Pilot air at up to 5.5 bar enters a valve's polypropylene housing here, through a 10-32 UNF hose fitting that seals with a gasket on the port's flat outer face and may be taken out and refitted. From that face inward the thread must be 4.8 mm deep, and behind it a 2 mm hole in the plastic carries the air on; the surrounding boss is 9.6 in diameter at its foot, tapers by 1 degree a side towards the face, and needs at least 1.2 of plastic all round. Neither the fitting's torque nor the air's push of about 21 N may shift the part, acid fumes are present, and 2,000 are made each year.

A thread cut in polypropylene would wear with repeated fitting, so the port is a metal bush. Stainless 303 cuts freely, but the fumes may attack it in time. The bush is turned, knurled and tapped from bar, and the housing is moulded round it.

At 7 mm outside it leaves 1.3 of plastic at the boss's foot and 1.2 at its face. Its length is the 4.8 that the fitting needs, tapped right through so that air passes on. A groove 1.3 wide and 6.4 in diameter at mid-length fills with plastic and stops the bush from pulling out. Its flank is 6.3 mm², so 21 N presses on it at about 3.4 MPa. The knurl, which is not drawn, resists turning. Under the groove 0.8 of steel remains outside the thread. A small countersink starts the fitting, and the rest of the face stays flat for the gasket.

The part in FreeCAD (millimetres):

```python
"""Air port insert. Knurled and grooved for the plastic that is moulded round it; 10-32 UNF inside."""

import FreeCAD as App
import Part
from FreeCAD import Vector

LEAD = 0.3  # lead-in chamfers
INSERT_D = 7
AIR_THREAD = 4.83
POCKET_DEPTH = 4.8
ANCHOR_D = 6.4
ANCHOR_W = 1.3


def groove(d, root, z, width):
    base = Vector(0, 0, z - width / 2)
    return Part.makeCylinder(d / 2 + 1, width, base).cut(Part.makeCylinder(root / 2, width, base))


# the knurl is not drawn
body = Part.makeCylinder(INSERT_D / 2, POCKET_DEPTH, Vector(0, 0, -POCKET_DEPTH))
body = body.cut(groove(INSERT_D, ANCHOR_D, -POCKET_DEPTH / 2, ANCHOR_W))
body = body.cut(Part.makeCylinder(AIR_THREAD / 2, POCKET_DEPTH + 2, Vector(0, 0, -POCKET_DEPTH - 1)))
body = body.cut(Part.makeCone(AIR_THREAD / 2, AIR_THREAD / 2 + LEAD, LEAD, Vector(0, 0, -LEAD)))

result = body.removeSplitter()
Part.show(result)
```
